In a robot's wrist, a 17-tooth pinion drives a 65-tooth gear of module 1 at 41 mm centres, and the wire tip of the torch swings 98 mm off that gear's axis. The pinion's shaft runs in two bearings of 10 × 22 × 6 mm, which start 1 and 24 mm above the floor of a 25 mm bore in the cast housing; the bore's place can be out by 0.05 mm. What holds the bearings in that bore must let a fitter take up the gears' play from the open end, against tooth forces of 620 N. A 17 mm spacer parts the bearings' outer rings, a plate clamps the upper bearing's outer ring, and an M4 set screw in the housing's side then locks the setting. The gears run in grease, and 100 are needed a year.

An error of 0.05 mm in the centres opens 2 × 0.05 × tan 20° = 0.036 mm of play, which is 0.11 mm at the wire tip. Boring every housing closer is dear, so the bearings sit in an eccentric sleeve.

Its 22 mm bore holds both bearings. The outside, 24.99 mm, is ground 0.15 mm off that bore. Set square to the line of centres, the sleeve moves the shaft by 0.05 mm when it is turned by 20°, and by 0.15 at most. The wall stays between 1.35 and 1.65 mm; the housing backs it all round.

A lip 1 mm thick at the foot carries the lower bearing. The sleeve is 29.8 mm long, so the upper bearing stands 0.2 proud and the plate clamps the ring, not the sleeve. A notch 3 mm wide and 2 deep in the open end takes the fitter's key. It is turned from 42CrMo4 before the outside is ground.

The model, in build123d:

```python
"""Counter sleeve. The bearings' axis is z, which points to the bore's open end; the bore's floor is at z = 22."""

import math
from collections import namedtuple
from functools import cache
from build123d import *

ADD, CUT, KEEP = Mode.ADD, Mode.SUBTRACT, Mode.INTERSECT
PITCH = {3: 0.5, 4: 0.7, 5: 0.8, 6: 1, 8: 1.25, 10: 1.5, 12: 1.75, 16: 2, 20: 2.5}
LEAD_IN = 0.5
SLIP = 0.04
Cut = namedtuple("Cut", "kind way level spots d depth")


def box(u0, u1, v0, v1):
    return [(u0, v0), (u1, v0), (u1, v1), (u0, v1)]


def sleeve(bore, outer, start, end):
    return box(bore / 2, outer / 2, start, end)


MIDDLE = [(0, 0)]
B7900 = (10, 22, 6)
COUNTER_BEARINGS = (23, 46)
ECCENTRIC = 0.15
SLEEVE_D = 25
COUNTER_END = COUNTER_BEARINGS[1] + B7900[2]
SLEEVE_FOOT = COUNTER_BEARINGS[0] - 1
GEAR_FLOOR = COUNTER_END - 0.2
COUNTER_SLEEVE = [(9.5, SLEEVE_FOOT), (SLEEVE_D / 2 + 0.25, SLEEVE_FOOT), (SLEEVE_D / 2 + 0.25, GEAR_FLOOR), (B7900[1] / 2, GEAR_FLOOR), (B7900[1] / 2, COUNTER_BEARINGS[0]), (9.5, COUNTER_BEARINGS[0])]  # before it is ground off centre
COUNTER_SLEEVE_CUTS = [Cut("notch", "+Z", GEAR_FLOOR, [(-15, 0), (-8, 0)], 3, 2)]


def point(axis, level, spot):
    u, v = spot[:2]
    return Vector({"X": (level, u, v), "Y": (u, level, v), "Z": (u, v, level)}[axis[-1]])


def toward(way):
    return point(way, -1 if way[0] == "-" else 1, (0, 0))


def plane(axis, level, spot=(0, 0)):
    flat = {"X": Plane.YZ, "Y": Plane.XZ, "Z": Plane.XY}[axis[-1]]
    return Plane(point(axis, level, spot), flat.x_dir, flat.z_dir)


def facing(way, level, spot=(0, 0), turn=0):
    """The place of a round piece whose z points that way."""
    return Plane(point(way, level, spot), plane(way, 0).x_dir, toward(way)).location * Rot(0, 0, turn)


def joined(on, stops):
    """A sketch of points and three-point arcs, joined in turn by lines."""
    edges = []
    for stop, following in zip(stops, stops[1:] + stops[:1]):
        if len(stop) > 1:
            edges.append(Edge.make_three_point_arc(*stop))
        edges.append(Edge.make_line(stop[-1], following[0]))
    return on * Face(Wire(edges))


def outline(on, corners, radius=0):
    """A sketch through corners (u, v) or (u, v, radius)."""
    stops = []
    for before, corner, after in zip(corners[-1:] + corners[:-1], corners, corners[1:] + corners[:1]):
        at, r = Vector(*corner[:2]), corner[2] if len(corner) > 2 else radius
        a, b = (Vector(*before[:2]) - at).normalized(), (Vector(*after[:2]) - at).normalized()
        half = math.radians(a.get_angle(b)) / 2
        stops.append([at + a * (r / math.tan(half)), at + (a + b).normalized() * (r / math.sin(half) - r), at + b * (r / math.tan(half))] if r else [at])
    return joined(on, stops)


def circles(on, spots, d):
    with BuildSketch(on) as sketch:
        with Locations(*spots):
            Circle(d / 2)
    return sketch.sketch


def rod(axis, start, end, d, spots=MIDDLE, mode=ADD, taper=0):
    extrude(circles(plane(axis, start), spots, d), abs(end - start), dir=point(axis, end - start, (0, 0)).normalized(), taper=taper, mode=mode)


def spin(section, axis="Z", spot=(0, 0), mode=ADD):
    """Revolves a section of (radius, place along the axis) corners."""
    origin, along, across = point(axis, 0, spot), toward(axis), plane(axis, 0).x_dir
    revolve(outline(Plane(origin, across, across.cross(along)), section), Axis(origin, along), mode=mode)


def chamfered(section, gear=None):
    """A turned section (anticlockwise), with a lead-in on each outer edge that has room for one; the tips of a gear stay square."""
    corners = []
    for before, corner, after in zip(section[-1:] + section[:-1], section, section[1:] + section[:1]):
        at = Vector(*corner)
        a, b = Vector(*before) - at, Vector(*after) - at
        size = LEAD_IN if min(a.length, b.length) > 2 else 0.3
        outer = corner[0] not in (0, gear and gear.module * (gear.teeth / 2 + 1)) and b.cross(a).Z > 0 and abs(a.dot(b)) < 1e-6 and min(a.length, b.length) > 1
        corners += [tuple(at + w.normalized() * size)[:2] for w in (a, b)] if outer else [corner]
    return corners


def drilled_depth(cut):
    """The drill's diameter, and how deep its full diameter goes."""
    if cut.kind == "tap":
        return round(cut.d - PITCH[cut.d] + 0.001, 1), cut.depth + 2 * PITCH[cut.d]
    return (round(cut.d - 0.2, 1), cut.depth + 1) if cut.kind == "ream" else (cut.d, cut.depth)


@cache
def hole_form(kind, d, depth):
    """The room that a round feature takes, under z = 0, or above it for a spot."""
    with BuildPart() as form:
        if kind in ("drill", "tap", "ream"):
            core, deep = drilled_depth(Cut(kind, "+Z", 0, MIDDLE, d, depth))
            spin([(0, 0), (0, -deep - 0.3 * core), (core / 2, -deep)] + [(core / 2, -depth), (d / 2, -depth)] * (kind != "drill") + [(d / 2, 0)])
        elif kind == "seat":
            spin([(0, 0), (0, -depth), (d / 2, -depth), (d / 2, -LEAD_IN), (d / 2 + LEAD_IN, 0)])
        elif kind == "chamfer":
            spin([(0, 0), (0, -depth), (d / 2 + LEAD_IN - depth, -depth), (d / 2 + LEAD_IN, 0)])
        elif kind == "boss":
            spin([(d / 2 - LEAD_IN, 0), (d / 2, -LEAD_IN), (d / 2, -depth), (d / 2 + 12, -depth), (d / 2 + 12, 0)])
        elif kind == "groove":
            spin(sleeve(*d, -depth, 0))
        else:
            rod("Z", 0, depth if kind == "spot" else -depth, d)
    return form.solid()


def machine(cuts, frame=Location()):
    """Takes machined faces, seats and holes off the part being built. A face or spot clears what stands above its level."""
    rooms = []
    for cut in cuts:
        on, out = plane(cut.way, cut.level), toward(cut.way)
        if cut.kind == "face":
            rooms.append(Solid.extrude(outline(on, cut.spots), out * (cut.depth + 0.5)))
        elif cut.kind in ("pocket", "notch", "slot"):
            rooms.append(Solid.extrude((outline if cut.kind == "pocket" else slot)(on, cut.spots, cut.d), out * -cut.depth))
        else:
            rooms += [facing(cut.way, cut.level, spot) * hole_form(cut.kind, cut.d, cut.depth) for spot in cut.spots]
    if rooms:
        add([frame * room for room in rooms], mode=CUT)


def slot(on, spots, width):
    """A straight slot between two spots, or a curved one through three."""
    with BuildSketch(on) as sketch:
        if len(spots) == 2:
            SlotCenterPoint((Vector(*spots[0]) + Vector(*spots[1])) / 2, spots[1], width)
        else:
            SlotArc(Edge.make_three_point_arc(*spots), width)
    return sketch.sketch.face()


with BuildPart() as eccentric:
    spin(chamfered(COUNTER_SLEEVE))
    machine(COUNTER_SLEEVE_CUTS)
    rod("Z", SLEEVE_FOOT, GEAR_FLOOR, SLEEVE_D - SLIP / 4, [(0, ECCENTRIC)], KEEP)

result = eccentric.part
```
